A rubber track 50 mm wide runs round this wheel with its inner face at 65 mm diameter. Half-round lugs inside the belt, 10 mm wide and 6 mm high, follow its middle; the wheel must keep them from wandering when the robot turns. It runs at about 80 rpm on two 608 bearings (8 x 22 x 7 mm), set symmetrically with their outer faces 22 mm apart and a sleeve of 17.6 mm diameter between their inner rings. Spacers 12 mm across hold the inner rings from outside, and rails stand 29 mm either side of the wheel's middle. One wheel may briefly carry 177 N. Floors are wet and carry disinfectant. The yearly need is 160.

PET does not corrode, runs quietly against rubber lugs and turns well from bar, so I chose it. Nylon (PA6) does all this too, but swells too much in the wet to hold the bearings. PET is denser: the wheel weighs 74 g, 13 g more than in PA6.

The tread is 44 mm wide, 3 mm inside the belt at each edge. A groove 12 mm wide and 7 mm deep in its middle gives each lug 1 mm at the sides and below.

Only the core needs to be solid. It is 22 mm wide, flush with the bearings, and a dish 11 mm deep on each side clears the spacers and saves weight. Eight 9 mm holes lighten the web further.

The bearing seats are 21.91 mm, a 0.09 mm press, since plastic gives more than metal. In PA6 that press would be lost: even in room air nylon takes up water and grows by about 0.6%, which would open the seat by 0.13 mm, and wet floors would open it further, so the outer rings would creep round and wear it. PET grows by less than 0.2%, or 0.04 mm, and keeps about 0.05 mm of the press. Each seat ends at a shoulder round an 18 mm bore, which leaves the sleeve 0.2 mm all round.

CAD program (FreeCAD, mm):

```python
"""Road wheel."""

import math
import FreeCAD as App
import Part
from FreeCAD import Vector

WHEEL_D, WHEEL_W, DISH_D, DISH_H, WEB_HOLE, WEB_PCD = 65, 44, 56, 11, 9, 37
GROOVE_W, GROOVE_H, WHEEL_BORE = 12, 7, 18
BEARING_D = 22
BEARING_W = 7
SEAT_GRIP = 0.09  # for PET; PA6 would swell and lose it
CORE_W = WHEEL_W - 2 * DISH_H
SLEEVE_L = CORE_W - 2 * BEARING_W


def polar(diameter, angles):
    return [(diameter / 2 * math.cos(math.radians(a)), diameter / 2 * math.sin(math.radians(a))) for a in angles]


WEB_HOLES = polar(WEB_PCD, range(0, 360, 45))

r, half, core, seat = WHEEL_D / 2, WHEEL_W / 2, CORE_W / 2, (BEARING_D - SEAT_GRIP) / 2
upper = [(r - GROOVE_H, GROOVE_W / 2), (r, GROOVE_W / 2), (r, half - 1), (r - 1, half),
         (DISH_D / 2 + 2, half), (DISH_D / 2, core), (seat + 0.5, core), (seat, core - 0.5), (seat, SLEEVE_L / 2), (WHEEL_BORE / 2, SLEEVE_L / 2)]
lower = [(x, -z) for x, z in reversed(upper)]
points = [Vector(x, 0, z) for x, z in upper + lower]
profile = Part.Face(Part.makePolygon(points + points[:1]))
wheel = profile.revolve(Vector(0, 0, 0), Vector(0, 0, 1), 360)

holes = [Part.makeCylinder(WEB_HOLE / 2, CORE_W + 2, Vector(x, y, -core - 1)) for x, y in WEB_HOLES]
wheel = wheel.cut(holes)

result = wheel
Part.show(result)
```
